- Leads water from a sampling canister to the pump beside it, at up to 3.5 l/s.
- All distances run from the canister's upright axis, along the duct's level axis.
- Canister: acrylic, inner radius 75 mm, outer 80. A hole will be cut to suit the duct, which stays in it for good.
- A screen inside the canister ends at 53 mm.
- Pump: a flat face at 85.5 mm with a 64 mm opening. A soft foam ring, 62 x 78 mm, is glued to it. It is 5 mm thick and seals when squeezed to 3.5.
- The canister is drawn out sideways, at 55 degrees to the duct's axis, while the pump stays.
- On the way out the duct passes an upright 5 mm tie rod, which stays too. The rod stands 90 mm from the canister's axis, square to the way out and 35 degrees round from the duct's axis.
- Suction: 0.2 bar.
- Six a year, in sea water.

The direction of removal decides the joint. A duct plugged into the pump would lock a canister that leaves at 55 degrees, so this one only butts on the foam.

That puts its outer end at 85.5 - 3.5 = 82 mm. The inner end has to pass the canister's wall all round. At the duct's sides, 35 mm off its axis, the inner wall lies only 66.3 mm out, so the duct starts at 65 and is 17 mm long. It stays 12 mm clear of the screen.

The tie rod limits the outer end as well. The duct's corner reaches 82 x sin 55 + 35 x cos 55 = 87.2 mm toward the rod, whose near side is at 87.5. That leaves 0.3 mm, so the end must stand no further out than 82. Once the duct is off the foam, turning the canister 2 degrees away from the rod widens the gap to 0.9 mm.

A bore of 64 mm matches the pump's opening, and the water runs at 1.1 m/s. With a 3 mm wall the end face lies wholly on the foam ring.

Acrylic joins the acrylic canister with solvent cement. Standard 70 x 3 tube, sawn square, needs no further work.

The model, in CadQuery:

```python
"""Pump duct. z = 0 is its inner end, 65 mm from the canister's axis; z runs along the duct toward the pump."""

import cadquery as cq

DUCT_D = 70
DUCT_WALL = 3
DUCT_L = 17

result = (
    cq.Workplane("XY")
    .circle(DUCT_D / 2)
    .circle(DUCT_D / 2 - DUCT_WALL)
    .extrude(DUCT_L)
)
```
